- Sits on the base motor's shaft and drives the robot's large centre gear.
- Datum: the motor's mounting face, positive along the shaft.
- Shaft: Ø35 mm from a shoulder at 12 mm to its end at 79 mm, with a 10 × 8 mm key and an M12 thread in the end.
- Mating gear: module 2.5, 95 teeth, 20°, 150 mm away, teeth from 55 to 80 mm.
- The pinion comes out with the motor through a Ø76 mm hole.
- 28 N m rated, 70 N m peak, both directions, about 2,900 rpm, in grease.
- No tooth grinding in the shop; up to 0.25 mm of radial error in the mesh.
- We need 300 a year.

At 150 mm the pinion has 2 × 150 / 2.5 − 95 = 25 teeth. Its tip is 67.5 mm across, so it passes the 76 mm hole. The teeth run from 52 to 82 mm and overlap the gear by 2 to 3 mm at each end, so a small error along the shaft costs no contact.

A 54 mm hub fills the space back to the shaft's shoulder. The bore ends 3 mm beyond the shaft, so an end plate under the M12 screw presses on the pinion and not on the shaft. The keyway's corners stay 6.7 mm below the tooth roots.

Peak tooth force is 70 / 0.03125 = 2.2 kN, which asks for hard flanks: 16MnCr5, hobbed and case hardened, with the bore ground afterwards. The teeth are cut 0.15 mm thin. If the gear is too, the mesh takes 0.41 mm of radial error before it binds.

CAD program (build123d, mm):

```python
"""J1 pinion."""

import math
from collections import namedtuple
from build123d import *

STOCK = 4
PORT, DRAIN_PORT = 9.728, 16.662  # ISO 7-1 Rp 1/8 and Rp 3/8, for taper plugs that go in with thread sealant
PITCH = {3: 0.5, 4: 0.7, 5: 0.8, 6: 1, 8: 1.25, 10: 1.5, 12: 1.75, 16: 2, 20: 1.5, PORT: 0.907, DRAIN_PORT: 1.337}
TAP_DRILL = {3: 2.5, 4: 3.3, 5: 4.2, 6: 5, 8: 6.8, 10: 8.5, 12: 10.2, 16: 14, 20: 18.5, PORT: 8.6, DRAIN_PORT: 15}
KEYS = {10: (3, 3, 1.8), 14: (5, 5, 3), 16: (5, 5, 3), 24: (8, 7, 4), 25: (8, 5, 3.1), 35: (10, 8, 5), 38: (10, 6, 3)}  # DIN 6885 by shaft: width, height, depth in the shaft; the low form on hollow shafts
BACKLASH = 0.06  # of the module, off each gear's teeth, since the shop has no gear grinder
Seat = namedtuple("Seat", "at face steps rise", defaults=(STOCK + 1,))  # faced to a diameter, then bored: (diameter, depth, lead-in)
Flat = namedtuple("Flat", "at length width corner rise", defaults=(10, STOCK + 1))  # a faced pad
Reamed = namedtuple("Reamed", "at spots d depth beyond", defaults=(1,))  # beyond: how far the drill goes past the reamer
Slotted = namedtuple("Slotted", "at ends width depth")  # ends: the centres of its round ends
Tapped = namedtuple("Tapped", "at spots size depth through", defaults=(0,))  # through: how deep the tap drill goes from the face, where it goes on past the thread
Collar = namedtuple("Collar", "at inner outer rise")  # a ring that is faced round a tube
Teeth = namedtuple("Teeth", "module count start end")


def polar(r, angle):
    return r * math.cos(math.radians(angle)), r * math.sin(math.radians(angle))


def corners(length, width):
    return [(a * length / 2, b * width / 2) for a, b in ((1, 1), (-1, 1), (-1, -1), (1, -1))]


Motor = namedtuple("Motor", "side pilot pcd screw flange length cap_d cap shaft_d shaft shoulder end_screw plug_d plug_at plug_out")
MOTOR_180 = Motor(180, 114.3, 200, 12, 20, 262, 100, 46, 35, 79, 12, 12, 42, 180, 76)
J1_PINION_TEETH = Teeth(2.5, 25, 52, 82)


def chamfered(profile):
    """The corners of a turned profile (diameter, z), with those that give a third size chamfered."""
    points = []
    for before, (d, z, *size), after in zip(profile[-1:] + profile[:-1], profile, profile[1:] + profile[:1]):
        if not size or not size[0]:
            points.append((d, z))
            continue
        for other in (before, after):
            share = size[0] / math.hypot((other[0] - d) / 2, other[1] - z)
            points.append((d + (other[0] - d) * share, z + (other[1] - z) * share))
    return points


def turn(profile, at=Plane.XY, mode=Mode.ADD, cast=False):
    """Revolves (diameter, z) corners about the z of at; a third size is a chamfer, or on a casting a radius."""
    with BuildSketch(Plane(at.origin, x_dir=at.x_dir, z_dir=-at.y_dir), mode=Mode.PRIVATE) as section:
        Polygon(*[(p[0] / 2, p[1]) for p in (profile if cast else chamfered(profile))], align=None)
        for d, z, *size in profile if cast else []:
            if size:
                fillet(section.vertices().sort_by_distance((d / 2, z, 0))[0], size[0])
    revolve(section.sketch, Axis(at.origin, at.z_dir), mode=mode)


def ring(bore, d, start, end, edge=0):
    return [(bore, start), (d, start, edge), (d, end, edge), (bore, end)]


def string_ways(circles):
    """The angle at which a string leaves each circle (x, y, r) for the next, anticlockwise."""
    return [math.degrees(math.atan2(b[1] - a[1], b[0] - a[0]) - math.acos((a[2] - b[2]) / math.dist(a[:2], b[:2]))) for a, b in zip(circles, circles[1:] + circles[:1])]


def hull(circles, inset=0):
    """The outline that a string takes round circles; one of negative radius presses it in from outside."""
    ways = string_ways(circles)
    on = lambda c, angle: Vector(c[0], c[1]) + Vector(*polar(c[2] - inset, angle))
    edges = []
    for k, (c, following) in enumerate(zip(circles, circles[1:] + circles[:1])):
        sweep = (ways[k] - ways[k - 1]) % math.copysign(360, c[2])
        edges += [Edge.make_three_point_arc(on(c, ways[k] - sweep), on(c, ways[k] - sweep / 2), on(c, ways[k])), Edge.make_line(on(c, ways[k]), on(following, ways[k]))]
    return Face(Wire(edges))


def oblong(length, width, r, x=0, y=0):
    return [(x + a, y + b, r) for a, b in corners(length - 2 * r, width - 2 * r)]


def prism(circles, at, height, mode=Mode.ADD):
    extrude(at * hull(circles), height, dir=at.z_dir, mode=mode)


def ream_drill(hole):
    return hole.d - (0.2 if hole.d < 13 else 0.5)


def hole_profile(hole):
    point = lambda d, depth: [(d, -depth), (0, -depth - 0.3 * d)]
    if isinstance(hole, Tapped):
        core = TAP_DRILL[hole.size]
        return [(0, 0), (hole.size, 0), (hole.size, -hole.depth), (core, -hole.depth), *point(core, hole.through or hole.depth + 3 * PITCH[hole.size])]
    if isinstance(hole, Reamed):
        return [(0, 0), (hole.d, 0), (hole.d, -hole.depth), (ream_drill(hole), -hole.depth), *point(ream_drill(hole), hole.depth + hole.beyond)]
    mouth = [(0, hole.rise), (hole.spot, hole.rise), (hole.spot, 0)] if hole.spot else [(0, 0)]
    return [*mouth, (hole.d, 0), *point(hole.d, hole.depth)]


def seat_profile(seat):
    profile = [(0, seat.rise), *([(seat.face, seat.rise), (seat.face, 0)] if seat.face else [(seat.steps[0][0] + 2 * seat.steps[0][2], seat.rise)])]
    top = 0
    for d, depth, lead in seat.steps:
        profile += [(d + 2 * lead, -top), (d, -top - lead), (d, -depth)] if lead else [(d, -top), (d, -depth)]
        top = depth
    return profile + [(0, -top)]


def machine(*features):
    """Cuts seats, flats, slots and holes."""
    for feature in features:
        if isinstance(feature, Seat):
            turn(seat_profile(feature), feature.at, Mode.SUBTRACT)
        elif isinstance(feature, Collar):
            turn(ring(feature.inner, feature.outer, 0, feature.rise), feature.at, Mode.SUBTRACT)
        elif isinstance(feature, Flat):
            prism(oblong(feature.length, feature.width, feature.corner), feature.at, feature.rise, Mode.SUBTRACT)
        elif isinstance(feature, Slotted):
            prism([(x, y, feature.width / 2) for x, y in feature.ends], feature.at.offset(-feature.depth), feature.depth, Mode.SUBTRACT)
        else:
            with BuildPart(mode=Mode.PRIVATE) as tool:
                turn(hole_profile(feature))
            with Locations(*spots(feature)):
                add(tool.part, mode=Mode.SUBTRACT)


def spots(holes, lift=0):
    return [holes.at.location * Pos(x, y, lift) for x, y in holes.spots]


def tooth_gap(module, count, backlash):
    """One involute gap about +x, for a pressure angle of 20 degrees."""
    pitch = module * count / 2
    base, root, tip = pitch * math.cos(math.radians(20)), pitch - 1.25 * module, pitch + 1.2 * module
    involute = lambda r: math.tan(math.acos(base / r)) - math.acos(base / r)
    half = lambda r: math.degrees((math.pi * module + 2 * backlash) / (4 * pitch) + involute(max(r, base)) - involute(pitch))
    flanks = [[polar(r, side * half(r)) for r in (root + (tip - root) * k / 6 for k in range(7))] for side in (-1, 1)]
    return Face(Wire([Edge.make_spline(flanks[0]), Edge.make_line(flanks[0][-1], flanks[1][-1]), Edge.make_spline(flanks[1][::-1]), Edge.make_line(flanks[1][0], flanks[0][0])]))


def tip_d(teeth):
    return teeth.module * (teeth.count + 2)


def hob(teeth):
    """Spur teeth, one of them on +x."""
    gap = Solid.extrude(Pos(0, 0, teeth.start) * tooth_gap(teeth.module, teeth.count, BACKLASH * teeth.module), (0, 0, teeth.end - teeth.start))
    with PolarLocations(0, teeth.count, 180 / teeth.count):
        add(gap, mode=Mode.SUBTRACT)


def keyway_top(d):
    return d / 2 + KEYS[d][1] - KEYS[d][2] + 0.3


def hub_keyway(d, start, end):
    with Locations((0, 0, start)):
        Box(keyway_top(d), KEYS[d][0], end - start, align=(Align.MIN, Align.CENTER, Align.MIN), mode=Mode.SUBTRACT)


def pinion_profile(motor, teeth, hub_d):
    return [(motor.shaft_d, motor.shoulder, 0.5), (hub_d, motor.shoulder, 0.5), (hub_d, teeth.start), (tip_d(teeth), teeth.start, 0.5), (tip_d(teeth), teeth.end, 0.5), (motor.shaft_d, teeth.end, 0.5)]


J1_PINION = pinion_profile(MOTOR_180, J1_PINION_TEETH, 54)


def keyed_gear(profile, teeth, bore, *features):
    with BuildPart() as gear:
        turn(profile)
        hob(teeth)
        hub_keyway(bore, min(p[1] for p in profile), max(p[1] for p in profile))
        machine(*features)
    return gear.part


result = keyed_gear(J1_PINION, J1_PINION_TEETH, MOTOR_180.shaft_d)
```
